The 5 mm steel lid of an oil tank doubles as a drip tray, so no thread in it may let oil through. This part provides M8 threads in two places:

- Under the lid, below a 9 mm hole, for a screw that holds a valve manifold and reaches 11.5 mm below the lid's underside. Two per unit.
- On top of the lid, where there is no hole, for an M8 eye bolt with 13 mm of thread. Three per unit.

An eye bolt may pull up to 1.1 kN along its axis, if one takes the whole filled unit. The part stays on the lid for good, with an oil-tight joint, and is coated with it. Oil mist below, drips above. One design should serve both places; 2,000 a year.

A short round bar with a blind thread suits both places. Below the lid its open end faces the hole, and the closed end keeps tray oil out of the tank. On top it stands on its closed end.

The eye bolt sets the depth: 14 mm of thread for its 13 mm. The drill goes to 16.5 mm and its point about 2 mm further, so a 21 mm length leaves some 2.5 mm of solid floor.

The 20 mm diameter leaves 6 mm of metal round the thread, and a seam 63 mm long. With a 2 mm throat that is 126 mm², or 9 MPa at 1.1 kN. S235 welds readily to the lid. The bar is sawn, welded on, and only then drilled and tapped, so heat and spatter cannot harm the thread.

CAD program (build123d, mm):

```python
"""Tapped boss."""

import math
from collections import namedtuple
from build123d import *

Thread = namedtuple("Thread", "d pitch core")
Cut = namedtuple("Cut", "tool at way d depth pitch", defaults=[0])  # drill, flat, ream, bore, lead or tap
M8 = Thread(8, 1.25, 6.8)
DOWN = (0, 0, -1)
TAPPED_BOSS_D, TAPPED_BOSS_L = 20, 21  # blind, so no oil gets out
POINT = 1 / (2 * math.tan(math.radians(59)))  # height of a drill's point, in diameters


def tapped(at, way, thread, depth, drilled):
    return [Cut("drill", at, way, thread.core, drilled), Cut("tap", at, way, thread.d, depth, thread.pitch)]


def lead_mouth(cut):
    return cut.d + 2 * cut.depth * math.tan(math.radians(30))


def drillings(cuts):
    """The metal that a list of holes takes away."""
    holes = [Solid.make_cone(lead_mouth(c) / 2, c.d / 2, c.depth, Plane(c.at, z_dir=c.way)) if c.tool == "lead"
             else Solid.make_cylinder(c.d / 2, c.depth, Plane(c.at, z_dir=c.way)) for c in cuts]
    return holes + [Solid.make_cone(c.d / 2, 0, c.d * POINT, Plane(c.at, z_dir=c.way).offset(c.depth)) for c in cuts if c.tool == "drill"]


def turned(*profile):
    """A round body about z, from its corners as (diameter, z)."""
    with BuildPart() as body:
        with BuildSketch(Plane.XZ):
            Polygon(*[(d / 2, z) for d, z in profile], align=None)
        revolve(axis=Axis.Z)
    return body.part


def sleeve(bore, d, z0, z1):
    return turned((bore, z0), (d, z0), (d, z1), (bore, z1))


TAPPED_BOSS_CUTS = tapped((0, 0, 0), DOWN, M8, 14, 16.5)

with BuildPart() as boss:
    add(sleeve(0, TAPPED_BOSS_D, -TAPPED_BOSS_L, 0))
    add(drillings(TAPPED_BOSS_CUTS), mode=Mode.SUBTRACT)

result = boss.part
```
